An indoor robot car carries its battery box on an upper platform, and this is that platform. Measured from the car's centre, x forward and y left, it rests on four posts with M3 screws at x = −87.5 and −32.5, y = ±53, and holds a box of 41 × 90 mm, long side across the car, by M3 bolts at x = −57.5, y = ±18. Some users will put a motor driver there instead, on a 37 mm square of M3 holes about the same centre, with leads coming up from below. The box weighs about 125 g with its cells, and a hand may press on its middle with 30 N; a controller board below has a screw at (−17.8, −11.3) that must stay open from above. The yearly need is 3,000.

Everything here is flat, so the deck is a plain laser-cut plate of 2 mm acrylic with no tooling. It measures 77 × 123 mm and ends at x = −18, with a notch 4 mm deep in its front edge that leaves the controller's screw open.

The worst bending is midway between the posts, which stand 106 mm apart across the car. There the front notch and a window leave 61 mm of width. Taking the push and the box as a point load gives 31 × 106/4 = 820 N·mm, and 820/(61 × 2²/6) = 20 MPa, about a third of acrylic's strength.

The corners are cut off, and 3.2 mm of sheet remains outside the rear post holes. The driver gets slots 4 mm long and 3.2 wide instead of round holes, which allows for spread in its hole spacing. Two windows of 16.5 × 12 pass its leads; the battery box covers them when it is fitted.

The part in build123d (millimetres):

```python
"""Deck. x and y are the car's; the underside lies on z = 0."""

from build123d import *

SHEET = 2
M3_HOLE = 3.2
SLOT_W, CORNER_R = 3, 1.5
NOTCH_MOUTH, NOTCH_FLOOR, NOTCH_DEPTH = 55, 43, 4  # in the front edge
FRAME_L = 190
POST_XS = (-87.5, -32.5)
POST_Y = 53
BOARD_HOLE_PAIRS = [(-68.5, 18), (-46, 10), (-11, 25), (20.5, 7.5)]
DRIVER_X, DRIVER_PITCH = -57.5, 37  # standard L298N motor driver module
DRIVER_SLOTS = [(DRIVER_X + s * DRIVER_PITCH / 2, DRIVER_PITCH / 2, 4, 90) for s in (-1, 1)]  # x, y, length, angle; one on each side
LEAD_WINDOW = (-55, 28, 16.5, 12)  # x, y, length, width in the car's lower plate, one on each side; the deck's lie 4 further out
DECK_L, DECK_W = 77, 123
DECK_X = (DECK_L - FRAME_L) / 2  # its rear edge lies over that of the car's lower plate, which is FRAME_L long about the car's centre
DECK_REAR_CHAMFER, DECK_FRONT_CHAMFER = (11, 8), (12, 12)
DECK_WINDOW = (-32, 12, 20)
DECK_SLOTS = [(-87.5, 22, 19.5, 90)]
BOX_X = -57.5
BOX_BOLT_YS = (-18, 18)


def both_sides(points):
    return [(x, s * y) for x, y in points for s in (-1, 1)]


def rounded_outline(points, radius):
    with BuildSketch() as outline:
        Polygon(*points, align=None)
        fillet(outline.vertices(), radius)
    return outline.sketch


def slot_pairs(slots, width):
    with BuildSketch() as cuts:
        for x, y, length, angle in slots:
            with Locations((x, y), (x, -y)):
                RectangleRounded(length, width, 1, rotation=angle)
    return cuts.sketch


rear, front, side = DECK_X - DECK_L / 2, DECK_X + DECK_L / 2, DECK_W / 2
left = [(front - NOTCH_DEPTH, NOTCH_FLOOR / 2), (front, NOTCH_MOUTH / 2), (front, side - DECK_FRONT_CHAMFER[1]), (front - DECK_FRONT_CHAMFER[0], side),
        (rear + DECK_REAR_CHAMFER[0], side), (rear, side - DECK_REAR_CHAMFER[1])]
with BuildPart() as deck:
    with BuildSketch():
        add(rounded_outline(left + [(x, -y) for x, y in left[::-1]], CORNER_R))
        with Locations(*both_sides([(x, POST_Y) for x in POST_XS] + BOARD_HOLE_PAIRS[:2]), *[(BOX_X, y) for y in BOX_BOLT_YS]):
            Circle(M3_HOLE / 2, mode=Mode.SUBTRACT)
        with Locations((DECK_WINDOW[0], 0)):
            RectangleRounded(*DECK_WINDOW[1:], CORNER_R, mode=Mode.SUBTRACT)
        add(slot_pairs(DRIVER_SLOTS, M3_HOLE), mode=Mode.SUBTRACT)  # for a motor driver in place of the box
        add(slot_pairs(DECK_SLOTS, SLOT_W), mode=Mode.SUBTRACT)
        with Locations(*both_sides([(LEAD_WINDOW[0], LEAD_WINDOW[1] + 4)])):
            RectangleRounded(*LEAD_WINDOW[2:], CORNER_R, mode=Mode.SUBTRACT)
    extrude(amount=SHEET)

result = deck.part
```
